- Joins a metal bellows to the orbiting scroll of a vacuum pump. The bellows keeps the scroll from turning, so this joint also sets the scroll's angle.
- Datum: the scroll's flat back, measured rearward; diameters about the scroll's centre.
- The scroll has an O-ring groove from 110 to 116.8 mm. On a 156 mm circle it has six M5 threads, every 60° from 30°, and two holes for 4 mm pins, at 120° and 300°. The pins are loose in the scroll by 0.1 mm and must be tight here.
- The bellows, of 316L, ends 6 mm behind the datum in a seam 138 mm outside and 0.8 mm thick. It is to be welded on, leak-tight.
- A counterweight, 98 mm across, turns inside the bellows up to 4 mm from the datum.
- Air inside, vacuum outside; about 70 °C.
- The joint circles at 4.5 mm radius, 30 times a second.
- 4,000 a year.

Two joints meet in this ring: a weld to thin plies and a screwed, sealed face. They need opposite things, so the ring is 4 mm thick for the screws and carries a lip only 0.8 mm thick for the weld. The lip matches the bellows' seam, so both edges melt alike. It stands 2 mm off the ring, which would otherwise draw the heat away.

The flat front runs from 104 to 168 mm and covers the O-ring with 3 mm to spare inside. The bore leaves 3 mm round the counterweight. The screws sit outside the bellows, where a key reaches them.

The pin holes are reamed to 3.98 mm for a press fit. At 78 mm radius the pins' 0.05 mm of play to either side lets the scroll turn by only 0.04°.

304L welds well to 316L, and its low carbon keeps the weld from corroding in damp gas. The ring is laser cut from plate, turned on both sides, drilled and reamed in a jig, and passivated.

CAD program (OpenSCAD, mm):

```openscad
// Bellows head.

$fn = 360;

CLEAR_M5 = 5.5;

function polar(r, angle) = [r * cos(angle), r * sin(angle)];

function circle_of(r, count, start = 0) =
    [for (k = [0 : count - 1]) polar(r, start + 360 * k / count)];

BELLOWS_OD = 138;
BELLOWS_ID = 104;
PLY = 0.16;
PLIES = 5;
WELD_LIP = 2;
HEAD_R = 84;
HEAD_T = 4;
HEAD_SCREWS = circle_of(78, 6, 30);
HEAD_PINS = circle_of(78, 2, 120);
PIN_HOLE = 3.98;
eps = 0.1;

// (radius, z) corners of the lip on a flange's face, from inside out.
function weld_lip(z, way) =
    let (
        inside = BELLOWS_OD / 2 - PLY * PLIES,
        outside = BELLOWS_OD / 2,
        top = z + way * WELD_LIP
    )
    [[inside, z], [inside, top], [outside, top], [outside, z]];

module holes(places, d) {
    for (p = places)
        translate([p[0], p[1], -HEAD_T - eps])
            cylinder(h = HEAD_T + 2 * eps, d = d);
}

module head() {
    difference() {
        rotate_extrude()
            polygon(concat(
                [[BELLOWS_ID / 2, 0], [BELLOWS_ID / 2, -HEAD_T]],
                weld_lip(-HEAD_T, -1),
                [[HEAD_R, -HEAD_T], [HEAD_R, 0]]
            ));
        holes(HEAD_SCREWS, CLEAR_M5);
        holes(HEAD_PINS, PIN_HOLE);
    }
}

head();
```
